Equipment of up to 100 kg stands on the 2 mm steel roof cover of a tracked vehicle, and four of these pieces under the cover carry it across to stiff ribs along both sides. The ribs are 22 mm deep with inner faces 304 mm apart, cables leave 45 mm free below the cover, and in the worst case one foot of the equipment puts 1000 N on the middle of a single piece. Outdoor use; 240 a year.

This is a simple beam over 304 mm, with a moment of 1000 × 304 / 4 = 76 N m in the middle. It has to be light, since the cover is lifted by hand, and cheap at four to a cover.

I cut it flat from 2.5 mm S235 and weld it on edge, with no bends. At the ribs' own depth of 22 mm the stress would be 76 000 / 202 = 377 MPa, above the yield of 235. At 30 mm it is 76 000 / 375 = 203 MPa, without counting the cover, which acts as a flange on top.

The extra depth isn't needed at the ends, where the moment vanishes. There the beam is 22 mm deep, so its whole end can be welded to the rib, and it slopes down to full depth over 28 mm. It leaves 15 mm above the cables.

The model, in CadQuery:

```python
"""Cover beam."""

import cadquery as cq

belly_t = 2.5
shell_t = 2
frame_w = 24
cover_x = 182
rib_h, rib_inset = 22, frame_w + 4
beam_h = 30

rib_x = cover_x - rib_inset

thickness = belly_t

# An outline from its +x half.
half = [(rib_x - shell_t, 0), (rib_x - shell_t, -rib_h), (rib_x - 30, -beam_h)]

result = (
    cq.Workplane("XY")
    .polyline(half + [(-x, y) for x, y in reversed(half)])
    .close()
    .extrude(thickness)
)
```
